- Closes the opening in the top of a heater lid, lets hot vapour out and keeps fingers away from the lamp's housing.
- Datum: axis of the vent, on the underside of the lid's shell; y runs to the rear.
- Shell: 2.5 mm thick. The opening is shield-shaped, from y = −44 to 62, about 130 wide at the rear and 64 near the front. The part goes in from below.
- Four bosses, 6 mm across, hang 6.5 mm below the datum at (±54, −8) and (±42, 71), for 2.9 tapping screws.
- The vent, 46 mm across, lies in a steel roof 12.9 mm below the datum. Vapour at up to 150 °C must not spread among the wires beside it.
- A triangular warning label, 36 wide and 26 long over its rounded corners, must show in the rear half of the opening.
- It has to stand the jolt of a falling lid.

Hot, wet vapour at 150 °C rules out common plastics, so this is PPS with 40% glass, moulded in one piece.

The plate is 2 mm thick and reaches 4 mm beyond the opening, under the shell's edge. Fifteen rows of slots, 3.4 mm wide, keep fingers out. The bars between them are 2.5 mm, and a rib 3.6 mm wide down the middle halves their span.

A round chimney hangs from the plate to 0.4 mm above the roof. Its bore of 48 mm takes in the whole vent, so vapour passes the wires without meeting them, and the gap keeps the lid's jolts off the steel.

Four ears form cups of 6.5 mm that fit over the shell's bosses and centre the grille before the screws go in. A triangular pad, raised 1.2 mm, carries the label and stays below the shell's top.

CAD program (CadQuery, mm):

```python
"""Grille. The brief's datum lies at (0, 100, 193.5) here; z points up and y to the rear."""

import math
import cadquery as cq

WALL, DRAFT = 2.5, 1
CLEAR = 3.4
PAN_Y = 100


def both(*spots):
    return [(side * x, y) for x, y in spots for side in (-1, 1)]


def tan(degrees):
    return math.tan(math.radians(degrees))


SHEET_T = 0.6
LID_TOP = 196
GRILLE_Z, GRILLE_FRONT, GRILLE_REAR, GRILLE_SLOTS, GRILLE_PITCH = LID_TOP - WALL, 55.5, 162, 15, 5.9
GRILLE_SCREWS, EAR_Z = [*both((54, 92)), *both((42, 171))], 187
ROOF_Z = 180
VENT_D = 46
GRILLE_T = 2


def pegs(spots, d, z0, z1):
    """Round bosses or cored holes, d across at z0 and narrowing toward z1."""
    length = abs(z1 - z0)
    way = cq.Vector(0, 0, 1 if z1 > z0 else -1)
    peg = cq.Solid.makeCone(d / 2, d / 2 - length * tan(DRAFT), length, cq.Vector(0, 0, 0), way)
    return (
        cq.Workplane("XY", origin=(0, 0, z0))
        .pushPoints(spots)
        .eachpoint(lambda loc: peg.moved(loc), useLocalCoordinates=True)
    )


def grille_plate(grow):
    """The grille's outline, grown or shrunk, as a plate below GRILLE_Z."""
    outline = (
        cq.Sketch()
        .arc((65, GRILLE_REAR), (52, 111), (32, 67))
        .arc((32, 67), (0, GRILLE_FRONT), (-32, 67))
        .arc((-32, 67), (-52, 111), (-65, GRILLE_REAR))
        .segment((-65, GRILLE_REAR), (65, GRILLE_REAR))
        .assemble()
        .vertices("<Y")
        .fillet(25)
        .reset()
        .vertices(">Y")
        .fillet(6)
        .reset()
        .wires()
        .val()
    )
    return (
        cq.Workplane("XY")
        .add(outline)
        .toPending()
        .offset2D(grow)
        .extrude(-GRILLE_T)
        .translate((0, 0, GRILLE_Z))
    )


WARNING_Z = GRILLE_Z + 1.2

r, top, foot = VENT_D / 2 + 1, GRILLE_Z - GRILLE_T, ROOF_Z + SHEET_T + 0.4  # a chimney leads the vapour past the lid's wiring
chimney = (
    cq.Workplane("XZ")
    .polyline([(r, top), (r + 0.2, foot), (r + 1.6, foot), (r + 1.8, top)])
    .close()
    .revolve(360, (0, 0, 0), (0, 1, 0))
    .translate((0, PAN_Y, 0))
)

face = cq.Workplane("XY", origin=(0, 0, GRILLE_Z))
rib = face.rect(3.6, 400).extrude(-GRILLE_T)
slots = (
    cq.Workplane("XY", origin=(0, 0, GRILLE_Z))
    .pushPoints([(0, 68.5 + k * GRILLE_PITCH) for k in range(GRILLE_SLOTS)])
    .rect(130, 3.4)
    .extrude(-GRILLE_T)
    .intersect(grille_plate(-10))
    .cut(rib)
)
lugs = (
    cq.Workplane("XY", origin=(0, 0, GRILLE_Z))
    .pushPoints(GRILLE_SCREWS)
    .circle(6)
    .extrude(-GRILLE_T)
)
warning = (
    cq.Workplane("XY", origin=(0, 0, top))
    .polyline([(-19.5, 134.5), (19.5, 134.5), (0, 162)])
    .close()
    .extrude(WARNING_Z - top)
    .edges("|Z")
    .fillet(1.5)
)
bores = (
    cq.Workplane("XY", origin=(0, 0, EAR_Z))
    .pushPoints(GRILLE_SCREWS)
    .circle(CLEAR / 2)
    .extrude(-2)
)

grille = (
    grille_plate(4)
    .union(lugs)
    .cut(slots)
    .union(warning)
    .union(chimney)
    .union(pegs(GRILLE_SCREWS, 9.8, GRILLE_Z - 1, EAR_Z - 1.5))  # ears cup the shell's bosses
    .cut(pegs(GRILLE_SCREWS, 6.5, GRILLE_Z, EAR_Z))
    .cut(bores)
)

result = grille
```
